A water tap's spout needs a cover against dirt that can't be lost. Datum: the tap's level shank axis.
- Held on a round shoulder, 22 mm across and 1.2 mm long, between a 25 mm flange in front and a soft washer behind. It should turn there.
- The outlet to close is 17 mm wide and 9 mm deep, and runs straight down. Its centre is 25 mm below the axis and 18.5 mm in front of the flange's back face. The mouth is cut at 30° and faces forward and down; the spout is 21 by 12.5 mm outside.
- A 29 mm bonnet stands above the axis, so the link must pass beside the spout.
- The ground is 31 mm below the axis. Open, the cover should hang clear of it and of the water.
- Pulled off and pushed on by hand, many times a day.
- Touches drinking water. 100,000 a year.

Ring, strap and lid are one piece of LDPE, soft enough to bend at every use and to seal by its own interference.

The ring has a 22.2 mm bore and is 1.2 mm thick, as long as the shoulder, so it turns. From it a strap 5.5 mm wide and about 66 mm long bends forward, arches and sweeps to one side. It is moulded with that set, which keeps the open lid out in front and off the ground.

The lid is 28 by 14 mm and tapers into a ribbed pull tab. Its hollow plug leans 30°, as the bore does behind the slanted mouth. Across the bore the plug measures 17.45 by 9.25 mm, so it is 0.45 and 0.25 mm tight over 3 mm, and then tapers as a lead-in. It holds by friction alone.

It is injection moulded on a parting that follows the strap's back, tilted so that the plug stands along the pull.

The model, in CadQuery:

```python
"""Dust cap. The lid's edges and its hollow plug lean as the outlet does behind its slanted mouth; the plug ends in a lead-in.

Z is the shank's axis and points forward, from the ring's face on the washer. On the open cap, +X points down and to one side.
"""

import cadquery as cq
from math import atan2, cos, radians, sin, tan

MOUTH_SLANT = 30
OUTLET_W = 17
OUTLET_D = 9
SHOULDER_R, SHOULDER_L = 11, 1.2  # as long as the dust cap's ring is thick: the outer washer seals on it and pinches the ring
RING_R = 15
STRAP_T = SHOULDER_L
STRAP_W = 5.5
STRAP_SWEEP = 14.5
BEND_X, BEND_R, ARCH_R, ARCH = 15.5, 4.5, 100, 34  # moulded with this set, which keeps the open lid off the ground
LID_L, LID_W, LID_TAPER, LID_CORNER, PLUG_H = 28, 14, 4.5, 3.2, 4
TAB_X, TAB_L, TAB_W, TAB_NECK, TAB_RIB_PITCH = LID_L + 5.5, 8, 6, 3.6, 2
PLUG_W, PLUG_D, PLUG_GRIP = OUTLET_W + 0.45, OUTLET_D + 0.25, 3  # tight all round in the outlet's parallel end


def mouth_outline(place, up, width, depth, radius=2.5):
    """A section of the outlet or its plug, parallel to the plane of the mouth, so far up the upright bore."""
    slant = radians(MOUTH_SLANT)
    outline = cq.Sketch().rect(width, depth / cos(slant)).vertices().fillet(radius)
    shift = cq.Location((0, -up * sin(slant), up * cos(slant)))
    return outline.moved(place * shift).faces().val().outerWire()


def lid_plane():
    """The back of the lid, from where the strap ends."""
    arch = radians(ARCH)
    root = (BEND_X + BEND_R + ARCH_R * (1 - cos(arch)), -STRAP_SWEEP, BEND_R + ARCH_R * sin(arch))
    return cq.Plane(origin=root, xDir=(sin(arch), 0, cos(arch)), normal=(-cos(arch), 0, sin(arch)))


def strap_side(past=1):
    """Ring and strap, seen from the side, and run on past both ends."""
    corners = [(0, 0, 0), (past, 0, 0), (past, 0, STRAP_T), (0, 0, STRAP_T)]
    end = [(p.x, p.z) for p in (lid_plane().toWorldCoords(c) for c in corners)]
    return (
        cq.Workplane("XZ")
        .moveTo(-RING_R - past, 0)
        .lineTo(BEND_X, 0)
        .tangentArcPoint((BEND_X + BEND_R, BEND_R), relative=False)
        .tangentArcPoint(end[0], relative=False)
        .lineTo(*end[1])
        .lineTo(*end[2])
        .lineTo(*end[3])
        .tangentArcPoint((BEND_X + BEND_R - STRAP_T, BEND_R), relative=False)
        .tangentArcPoint((BEND_X, STRAP_T), relative=False)
        .lineTo(-RING_R - past, STRAP_T)
        .close()
    )


def ring_and_strap():
    # the strap curves sideways from the lid to the middle of the ring
    ring = lid_plane().toLocalCoords(cq.Vector(0, 0, 0))
    radius = (ring.x**2 + ring.y**2) / (2 * ring.y)
    turn = atan2(-ring.x, radius - ring.y)

    def on_arc(r, angle):
        return (-r * sin(angle), radius - r * cos(angle))

    inner, outer = radius - STRAP_W / 2, radius + STRAP_W / 2
    strip = (
        cq.Workplane(lid_plane())
        .moveTo(*on_arc(inner, 0))
        .threePointArc(on_arc(inner, turn / 2), on_arc(inner, turn))
        .lineTo(*on_arc(outer, turn))
        .threePointArc(on_arc(outer, turn / 2), on_arc(outer, 0))
        .close()
        .extrude(ARCH_R, both=True)
    )
    return (
        strap_side()
        .extrude(2 * RING_R, both=True)
        .intersect(strip)
        .union(cq.Workplane("XY").circle(RING_R).extrude(STRAP_T))
        .cut(cq.Workplane("XY").circle(SHOULDER_R + 0.1).extrude(STRAP_T))
    )


def extrude_along(sketch, place, vector):
    """Extrude a sketch, put in its place, along a leaning vector."""
    faces = sketch.moved(place).faces().vals()
    return cq.Workplane("XY").newObject([cq.Solid.extrudeLinear(face, vector) for face in faces])


back, slant = lid_plane(), radians(MOUTH_SLANT)
lean = back.zDir - back.yDir * tan(slant)
front = cq.Location(lean * STRAP_T) * cq.Location(back)
seat = front * cq.Location((LID_L / 2 - 0.5, 0, 0))
side = [(0, LID_W / 2), (LID_L - LID_TAPER, LID_W / 2), (LID_L, TAB_NECK / 2), (TAB_X, TAB_NECK / 2)]
outline = [(x, -y) for x, y in side] + side[::-1]

lid = (
    cq.Sketch()
    .polygon(outline + outline[:1])
    .vertices("not >X")
    .fillet(LID_CORNER)
    .reset()
    .push([(TAB_X, 0)])
    .ellipse(TAB_L / 2, TAB_W / 2)
    .reset()
    .clean()
)
plug = cq.Solid.makeLoft(
    [mouth_outline(seat, up, PLUG_W - less, PLUG_D - less) for up, less in ((0, 0), (PLUG_GRIP, 0.08), (PLUG_H, 1.2))],
    True,
)
hollow = cq.Solid.makeLoft(
    [mouth_outline(seat, up, PLUG_W - less, PLUG_D - less, 1.3) for up, less in ((0, 2.8), (PLUG_H, 2.6))]
)
# grip ribs
ribs = cq.Sketch().rarray(TAB_RIB_PITCH, 1, 3, 1).slot(TAB_W - 1.6 - 1, 1, 90).reset()

result = (
    ring_and_strap()
    .union(extrude_along(lid, cq.Location(back), lean * STRAP_T))
    .union(cq.Workplane(obj=plug))
    .cut(cq.Workplane(obj=hollow))
    .union(extrude_along(ribs, front * cq.Location((TAB_X, 0, 0)), lean.normalized() * 0.4))
)
```
